Design the piece that holds the heel in a leg brace's shoe and carries the foot as far as the ball. Datum on the foot bed; x forward, y toward the other leg, z up; mm.
- Sole outline, a smooth curve through: (-58,0) (-45,-32) (-10,-45) (50,-52) (112,-62) (158,-59) (200,-44) (227,-24) (235,-3) (226,20) (198,35) (140,41) (95,41) (50,44) (-10,45) (-45,32).
- A steel stirrup lies below, its top at z=-3, its tip at x=155. It carries the ankle's moment. Its arms bend up from y=±44, over x=-17.3 to 11.7.
- 4 mm rivets into the steel, heads 7.5 x 1: (-7,±29), (132,-8.4), (147,-9.5). An insole covers them.
- 4 mm rivets that move up and down: (111,-31), (138,10).
- Ankle axis at x=-3, z=65; hinges stand beyond y=±47. Ankle bones stay free.
- A 1 mm lace from the instep ends on each side.
- Sweat, disinfectant; 120 a year.

Cup and foot plate are one print in ASA, which suits 120 a year and a doubly curved heel. It stands on its flat foot plate, with solid walls.

The plate is 3 mm thick and fills the gap down to the steel. It runs to x = 158, just past the steel's tip, so it lies on metal and needn't carry the ankle's moment. Notches at both edges clear the stirrup's bends. The four rivet heads sink 1 mm into counterbores, flush under the insole. The two moving rivets get 4.5 mm holes.

The cup's wall is 2.4 mm. It is 84 mm wide outside at the sole and 78 mm higher up, and its back draws in above the heel before leaning out again. The rim stands high behind and dips beside the ankle to about 41 mm on the outer side and 33 mm on the inner, well below the bones. In front, the quarters run down to the plate at x = 57. Each carries a 2 mm lace hole in a raised boss.

The part in CadQuery (millimetres):

```python
"""Heel cup. Heel counter and quarters on a foot plate that reaches the ball."""

import math

import cadquery as cq

OUTER, INNER = -1, 1
SIDES = (OUTER, INNER)
ANKLE_Z = 90
PLAY = 0.25  # all round a rivet's head in its counterbore
RIVET_HOLE = 4.2
STIRRUP_OUT, STIRRUP_T, STIRRUP_R = 55, 5, 8
ARM_T = 4
ARM_OUT = STIRRUP_OUT + ARM_T / 2
STIRRUP_W = 29
STIRRUP_RIVETS = [(-7, -29), (-7, 29), (132, -8.4), (147, -9.5)]
BED_Z, BED_SLOPE = 25, 2.5
SOLE = [(-58, 0), (-45, -32), (-10, -45), (50, -52), (112, -62), (158, -59), (200, -44), (227, -24), (235, -3), (226, 20), (198, 35), (140, 41), (95, 41), (50, 44), (-10, 45), (-45, 32)]
FOOT_PLATE_T, FOOT_PLATE_END = 3, 158
CUP_WALL, CUP_END = 2.4, 57
CUP = [(-1, -55, 42), (10, -55, 42), (23, -49.5, 40.5), (36, -47.5, 39), (56, -52.5, 39), (80, -59, 39)]  # height, rear, half width
CUP_RIM = [(-64, 70), (-46, 59), (-26, 42), (-8, 37), (15, 41), (36, 37), (51, 22), (CUP_END, -5)]
CUP_RIM_FALL = 0.1  # toward the inner side
EYELET_AT, EYELET_D, EYELET_BOSS = (27, 16), 2, 9
TABS = {OUTER: (111, -62), INNER: (138, 41)}
TAB_RIVET_IN = 31
FLAT_RIVET_HEAD = (7.5, 1)
TAB_RIVET_HOLE = 4.5


def faired(rows, x):
    """The other columns at x, on curves through the rows that never overshoot them."""
    x = min(max(x, rows[0][0]), rows[-1][0])
    k = min(sum(row[0] <= x for row in rows), len(rows) - 1) - 1
    span = rows[k + 1][0] - rows[k][0]
    t, out = (x - rows[k][0]) / span, []
    for column in range(1, len(rows[0])):
        rates = [(b[column] - a[column]) / (b[0] - a[0]) for a, b in zip(rows, rows[1:])]
        slopes = [rates[0], *(2 * p * q / (p + q) if p * q > 0 else 0 for p, q in zip(rates, rates[1:])), rates[-1]]
        out.append((1 - t) ** 2 * ((1 + 2 * t) * rows[k][column] + t * span * slopes[k]) + t * t * ((3 - 2 * t) * rows[k + 1][column] + (t - 1) * span * slopes[k + 1]))
    return out


PIVOT_X = -(ANKLE_Z - BED_Z) * math.sin(math.radians(BED_SLOPE))  # along the bed
BEND_FROM = ARM_OUT - STIRRUP_T - STIRRUP_R


def sole_plan():
    edge = cq.Edge.makeSpline([cq.Vector(x, y, 0) for x, y in SOLE], periodic=True)
    points = edge.positions([k / 64 for k in range(64)])
    return cq.Workplane("XY").spline(points, periodic=True, makeWire=True)


TAB_RIVETS = [(TABS[side][0], TABS[side][1] - side * TAB_RIVET_IN) for side in SIDES]


def cup_section(z, rear, half, front):
    return (
        cq.Workplane("XY", origin=(0, 0, z))
        .moveTo(rear + half, half)
        .threePointArc((rear, 0), (rear + half, -half))
        .lineTo(front, -half)
        .lineTo(front, half)
        .close()
        .val()
    )


def eyelet(side, out=0):
    """On the outside of the heel cup's quarter, or further out."""
    return cq.Vector(EYELET_AT[0], side * (faired(CUP, EYELET_AT[1])[1] + out), EYELET_AT[1])


levels = [CUP[0][0] + (CUP[-1][0] - CUP[0][0]) * k / 11 for k in range(12)]
rows = [(z, *faired(CUP, z)) for z in levels]
outside = cq.Solid.makeLoft([cup_section(z, rear, half, CUP_END + 5) for z, rear, half in rows])
inside = cq.Solid.makeLoft([cup_section(z, rear + CUP_WALL, half - CUP_WALL, CUP_END + 10) for z, rear, half in rows])

rim = (
    cq.Workplane("XZ", origin=(0, -100, 100 * CUP_RIM_FALL))
    .spline(CUP_RIM)
    .lineTo(CUP_END, -10)
    .lineTo(CUP_RIM[0][0], -10)
    .close()
    .val()
)
below_rim = cq.Solid.extrudeLinear(rim, [], cq.Vector(0, 200, -200 * CUP_RIM_FALL))

foot_plate = (
    sole_plan()
    .extrude(-FOOT_PLATE_T)
    .intersect(cq.Workplane("XY").box(300, 200, 4 * FOOT_PLATE_T).translate((FOOT_PLATE_END - 150, 0, 0)))
    .cut(  # clears the stirrup's bends
        cq.Workplane("XY")
        .pushPoints([(PIVOT_X, side * STIRRUP_OUT) for side in SIDES])
        .rect(STIRRUP_W + 1, 2 * (STIRRUP_OUT - BEND_FROM) + 1)
        .extrude(2 * FOOT_PLATE_T, both=True)
    )
)

cup = cq.Workplane(obj=outside).cut(inside).intersect(below_rim).union(foot_plate)

for side in SIDES:
    outward = cq.Vector(0, side, 0)
    cup = cup.union(cq.Solid.makeCone(EYELET_BOSS / 2 + 1, EYELET_BOSS / 2 - 1.5, 2.5, eyelet(side, -1), outward))
    cup = cup.cut(cq.Solid.makeCylinder(EYELET_D / 2, 4 * CUP_WALL, eyelet(side, -1 - 2 * CUP_WALL), outward))

result = (
    cup.pushPoints(STIRRUP_RIVETS)
    .cboreHole(RIVET_HOLE, FLAT_RIVET_HEAD[0] + 2 * PLAY, FLAT_RIVET_HEAD[1], FOOT_PLATE_T)
    .pushPoints(TAB_RIVETS)
    .hole(TAB_RIVET_HOLE, FOOT_PLATE_T)
)
```
